- Walls in the gear motor beside a conveyor's head, so that nobody touches the turning shaft end. A flat roof, cut to suit, will be welded on with its underside at z = 100.
- Datum: the head shaft's axis for x (toward the discharge) and z (up); y from the conveyor's centre plane. The casing wall is at y = 184.
- Drive: motor 138 in diameter, axis at y = 299, z = -75, fan end at x = -391; terminal box to y = 411; gearbox top at z = 86. A tensioning rod at y = 206, z = 0 ends at x = 164. All of these shift 20 back or 43 forward.
- Fixing: two M8 tapped faces at x = 208, y = 233, z = ±70, reached from outside. A third faces up under the roof, at x = -235, y = 233, for a bolt through it.
- Obstacles: flanges along the casing's top edge stand out to y = 214, at z = 94 to 100 on the level part. A bolt head at x = 214, z = -108 stands 7.3 off the wall.
- The motor's fan needs air. Coolant splashes. 150 a year.

Three walls are enough for the sides, since the casing closes the fourth side and a roof goes on top. One 2 mm S235 sheet, laser cut and folded twice, makes all three without corner seams.

- **Length:** the front wall's inner face is at x = 208. With the tensioner fully forward the rod ends at 164 + 43 = 207, so it just clears. At the rear, 37 mm stay free behind the fan with the drive right back.
- **Depth:** the far wall stands 42 mm beyond the terminal box.
- **Height:** it reaches 8 mm below the motor. The underside is open for the cable and warm air. A hand can still reach the shaft end from below, so a mesh is needed there.
- **Air:** ten upright slots, 110 x 6, face the fan. They are too narrow for a finger.
- **Edges at the casing:** the front edge stops 9 mm from the wall, which clears the bolt head by 1.7. Its top corner is notched round the flange. A plain rear edge, 2 mm outside the flanges, would leave a slot of 216 - 184 = 32 mm between rear edge and casing wall. An arm can reach in there: ISO 13857 asks for 850 mm behind such a slot, and the shaft's axis is only 450 mm away. So the rear wall is carried in to y = 193 too, with a notch out to y = 216 from z = -135 to -95, where the flange slopes past with a bolt head on it. The slot is then 9 mm wide, which asks for 80 mm; the hole that the notch leaves above the flange, 32 x 22 mm, asks for 200.
- **Roof:** with a straight edge at y = 216 it would leave the same 32 mm slot where the flange slopes away below it. Its designer is asked to bring it in to y = 193 behind x = -330, and to keep it at y = 216 in front of that. The guard then has to come off before the cover on the sloping flange can be lifted.

The two bolt holes are 10 mm, to allow for welded lugs.

CAD program (CadQuery, mm):

```python
"""Drive guard. x counts from the conveyor's tail and z from the floor; the head shaft's axis is at x = 3830, z = 1309."""

import cadquery as cq

HALF = 184
COVER_T = 2
FLANGE_Z = 1407
FLANGE_W = 30
FLANGE_T = 4
CLEAR_M8 = 9
SHAFT_Z = 1309
GEAR_Y = 299
GEAR_CENTRES = 75
GUARD_X, GUARD_Y, GUARD_Z, GUARD_GAP, ROOF_Y = (3380, 4040), 455, 1157, 9, HALF + FLANGE_W + 2
GUARD_BOLT_Y, GUARD_BOLT_SPAN = 233, 140
SLOPE_NOTCH = (-135, -95)  # z from the shaft's axis
SIDES = (-1, 1)

GUARD_BOLTS = [(GUARD_BOLT_Y, SHAFT_Z + e * GUARD_BOLT_SPAN / 2) for e in SIDES]

(rear, front), top = GUARD_X, FLANGE_Z + COVER_T

guard = (
    cq.Workplane("XY", origin=(0, 0, GUARD_Z))
    .moveTo(front, HALF + GUARD_GAP)
    .lineTo(front, GUARD_Y - 2 * COVER_T)
    .tangentArcPoint((-2 * COVER_T, 2 * COVER_T))
    .lineTo(rear + 2 * COVER_T, GUARD_Y)
    .tangentArcPoint((-2 * COVER_T, -2 * COVER_T))
    .lineTo(rear, HALF + GUARD_GAP)  # too close to the wall for an arm
    .lineTo(rear + COVER_T, HALF + GUARD_GAP)
    .lineTo(rear + COVER_T, GUARD_Y - 2 * COVER_T)
    .tangentArcPoint((COVER_T, COVER_T))
    .lineTo(front - 2 * COVER_T, GUARD_Y - COVER_T)
    .tangentArcPoint((COVER_T, -COVER_T))
    .lineTo(front - COVER_T, HALF + GUARD_GAP)
    .close()
    .extrude(top - GUARD_Z)
)

# clears the flange
notch_z = FLANGE_Z - 2 * FLANGE_T
notch = (
    cq.Workplane("YZ", origin=(front, 0, 0))
    .moveTo(HALF, notch_z)
    .rect(ROOF_Y - HALF, top - notch_z, centered=False)
    .extrude(-COVER_T)
)

# clears the sloping flange and its bolt head
slope_notch = (
    cq.Workplane("YZ", origin=(rear, 0, 0))
    .moveTo(HALF, SHAFT_Z + SLOPE_NOTCH[0])
    .rect(ROOF_Y - HALF, SLOPE_NOTCH[1] - SLOPE_NOTCH[0], centered=False)
    .extrude(COVER_T)
)

bolt_holes = (
    cq.Workplane("YZ", origin=(front, 0, 0))
    .pushPoints(GUARD_BOLTS)
    .circle(CLEAR_M8 / 2 + 0.5)
    .extrude(-COVER_T)
)

# the motor's air
vents = (
    cq.Workplane("YZ", origin=(rear, GEAR_Y + 10, SHAFT_Z - GEAR_CENTRES))
    .rarray(14, 1, 10, 1)
    .slot2D(110, 6, 90)
    .extrude(COVER_T)
)

result = guard.cut(notch).cut(slope_notch).cut(bolt_holes).cut(vents)
```
